A robot fetches its cutters from a stand bolted to the floor. Two uprights carry the beam that holds the tools. If the stand gives way, the spindle misses the next tool.

- Floor plate 10 mm thick below, beam 80 mm square above; the beam's top is 750 mm above the floor.
- Taking out a tool pulls sideways with about 60 N at the top. After a knock of 1 kN the tools must still be in place.
- Permanently joined to plate and beam, then coated with them in an oven.
- 600 uprights a year.

Plate and beam leave 750 − 10 − 80 = 660 mm between them, and that is the post's length. I use square tube of 80 × 80 × 6 mm in S235, which matches the beam's width and welds well. It is sawn square at both ends and needs only one small hole besides.

Stiffness is ample. Both loads act at the beam's top, 740 mm above the plate. With 1.5 million mm⁴ in each post, a pull of 60 N bends the pair by about 0.01 mm there, and a knock of 1 kN by 0.21 mm, which springs back.

Plate and beam cover the tube at both ends. A 6 mm hole, 30 mm above the plate, lets hot air out during welding and in the coating oven.

CAD program (build123d, mm):

```python
"""Rack post. Z = 0 is its lower end, on top of the floor plate and 10 mm above the floor."""

import math
from collections import namedtuple
from build123d import *

LEFT = (0, 1, 0)
FRONT = (1, 0, 0)
CUT = Mode.SUBTRACT


def face(way, x=0, y=0, z=0):
    """The plane through a point that looks the given way."""
    return Plane((x, y, z), LEFT if way[0] else FRONT, way)


Holes = namedtuple("Holes", "plane points kind d depth sink pitch", defaults=[None, None])
CENTRE = [(0, 0)]
PITCH = {3: 0.5, 4: 0.7, 5: 0.8, 6: 1, 8: 1.25, 10: 1.5, 12: 1.75, 16: 2, 24: 3}
POINT_ANGLE = 118
RACK_TUBE = (80, 6, 12)
RACK_TOP = 750
RACK_FOOT = (520, 220, 10)


def outline(corners):
    """A polygon; a corner with a third number is rounded to that radius."""
    with BuildSketch() as sketch:
        turning = sum(a[0] * b[1] - a[1] * b[0] for a, b in zip(corners, [*corners[1:], corners[0]]))
        Polygon(*[c[:2] for c in corners[::1 if turning > 0 else -1]], align=None)
        for x, y, radius in (c for c in corners if len(c) > 2):
            fillet(sketch.vertices().sort_by_distance((x, y, 0))[0], radius)
    return sketch.sketch


def pull(sketch, start, end, plane=Plane.XY, mode=Mode.ADD, draft=0):
    """Extrudes a sketch along the plane's axis; with draft it narrows on the way."""
    way = plane.z_dir * math.copysign(1, end - start)
    faces = [f if f.normal_at().dot(way) > 0 else -f for f in (plane.offset(start) * sketch).faces()]
    return extrude(faces, abs(end - start), dir=way, taper=draft, mode=mode)


def chamfered(corners):
    """Replaces each corner that has a third number by a chamfer of that size."""
    points = []
    for k, corner in enumerate(corners):
        here = Vector(*corner[:2])
        beside = [Vector(*corners[j % len(corners)][:2]) for j in (k - 1, k + 1)]
        points += [tuple(here + (p - here).normalized() * corner[2])[:2] for p in beside] if len(corner) > 2 and corner[2] else [corner[:2]]
    return points


def spin(section, plane=Plane.XY, mode=Mode.ADD, arc=(0, 360)):
    """Revolves a half section (radius, height) about the plane's axis."""
    out = plane.x_dir.rotate(Axis((0, 0, 0), plane.z_dir), arc[0])
    return revolve((Plane(plane.origin, out, out.cross(plane.z_dir)) * section).faces(), Axis(plane.origin, plane.z_dir), arc[1] - arc[0], mode=mode)


def turn(profile, plane=Plane.XY, mode=Mode.ADD):
    """Revolves corners (radius, height, chamfer)."""
    points = chamfered(profile)
    return spin(outline([p for k, p in enumerate(points) if math.dist(p, points[k - 1]) > 1e-6]), plane, mode)


def hole_sizes(holes):
    """Diameter of the drill, and how deep its full diameter goes."""
    pitch = holes.pitch or PITCH.get(holes.d, 0)
    d = {"clear": holes.d, "ream": round(holes.d - 0.1, 1)}.get(holes.kind, round(holes.d - pitch + 0.01, 1))
    return d, holes.depth + {"tap": 2 * pitch, "ream": 1}.get(holes.kind, 0)


def drill(*patterns):
    cutters = []
    for holes in patterns:
        d, depth = hole_sizes(holes)
        d = holes.d if holes.kind == "ream" else d
        mouth, floor = holes.sink or (holes.d, -1)
        profile = [(0, 1), (mouth / 2, 1), (mouth / 2, -floor), (holes.d / 2, -floor), (holes.d / 2, -holes.depth)]
        point = d / 2 / math.tan(math.radians(POINT_ANGLE / 2))
        profile += [(d / 2, -holes.depth), (d / 2, -depth), (0, -depth - point)] if depth > holes.depth else [(0, -depth)]
        cutter = turn(profile, mode=Mode.PRIVATE)
        cutters += [holes.plane.location * Pos(*p) * cutter for p in holes.points]
    add(cutters, mode=CUT)


RACK_POST_L = RACK_TOP - RACK_TUBE[0] - RACK_FOOT[2]
POST_VENT = Holes(face(LEFT, 0, RACK_TUBE[0] / 2, 30), CENTRE, "clear", 6, RACK_TUBE[1])


def box_section():
    side, wall, radius = RACK_TUBE
    with BuildSketch() as section:
        RectangleRounded(side, side, radius)
        RectangleRounded(side - 2 * wall, side - 2 * wall, radius - wall, mode=CUT)
    return section.sketch


with BuildPart() as post:
    pull(box_section(), 0, RACK_POST_L)
    drill(POST_VENT)

result = post.part
```
